A brushless motor, 41 mm across, has to stand on top of an 18 mm wide square tube on a drone. From the motor's axis, its base takes four M3 screws from below on a 25 mm circle, at 45° to the tube, and wants a 10 mm relief at the centre; the tube offers M3 threads at 31 mm either way along it, 5 mm each side of the middle. This part joins the two. It passes on 30 N of lift and 0.7 N m of torque, and it must come off the tube from above with the motor still on it. Yearly need: 240, for use outdoors.

The two sets of screws work from opposite sides. The motor's screws go in from below, at 8.8 mm from the tube's middle, so their heads lie partly over the tube's top. They must not stand proud, and I countersink them. A 3 mm plate takes an M3 countersink and keeps about a millimetre of straight hole above it.

The tube's screws go in from above, on ears 72 mm over both ends and 18 wide like the tube. At 31 mm from the axis their heads clear the motor's side by more than 7 mm, so a straight key reaches them and motor and plate lift off together.

The plate is laser-cut from 6061-T6, countersunk, tumbled and anodised. All the screws sit in one flat piece, so nothing needs bending or milling. The disc is 54 mm across, with the 10 mm relief in the centre and four 9 mm windows between the motor's screws.

CAD program (CadQuery, mm):

```python
"""Motor plate."""

import math
import cadquery as cq

m3_close = 3.2
plate_screws = [(x, y) for x in (-31, 31) for y in (-5, 5)]  # from the motor's axis
motor_plate_d, motor_plate_t = 54, 3
motor_ear_l, motor_ear_w = 72, 18
motor_pcd, motor_relief_d = 25, 10  # 35-series outrunner base: 4 x M3 on 25
motor_plate_window = (13.5, 9)  # radius, diameter
csk_d = 6.72  # ISO 10642 M3


def polar(r, angle, side=0):
    """The point r along the ray at this angle, and side to the left of it."""
    c, s = math.cos(math.radians(angle)), math.sin(math.radians(angle))
    return r * c - side * s, r * s + side * c


motor_holes = [polar(motor_pcd / 2, a) for a in (45, 135, 225, 315)]

ears = (
    cq.Workplane("XY")
    .rect(motor_ear_l, motor_ear_w)
    .extrude(motor_plate_t)
    .edges("|Z")
    .fillet(3)
)

plate = (
    cq.Workplane("XY")
    .circle(motor_plate_d / 2)
    .extrude(motor_plate_t)
    .union(ears)
    .faces(">Z")
    .workplane(origin=(0, 0, 0))
    .hole(motor_relief_d)
    .polarArray(motor_plate_window[0], 0, 360, 4)
    .hole(motor_plate_window[1])
    .pushPoints(plate_screws)
    .hole(m3_close)
    .faces("<Z")
    .workplane(origin=(0, 0, 0))
    .pushPoints(motor_holes)
    .cskHole(m3_close, csk_d, 90)
)

result = plate
```
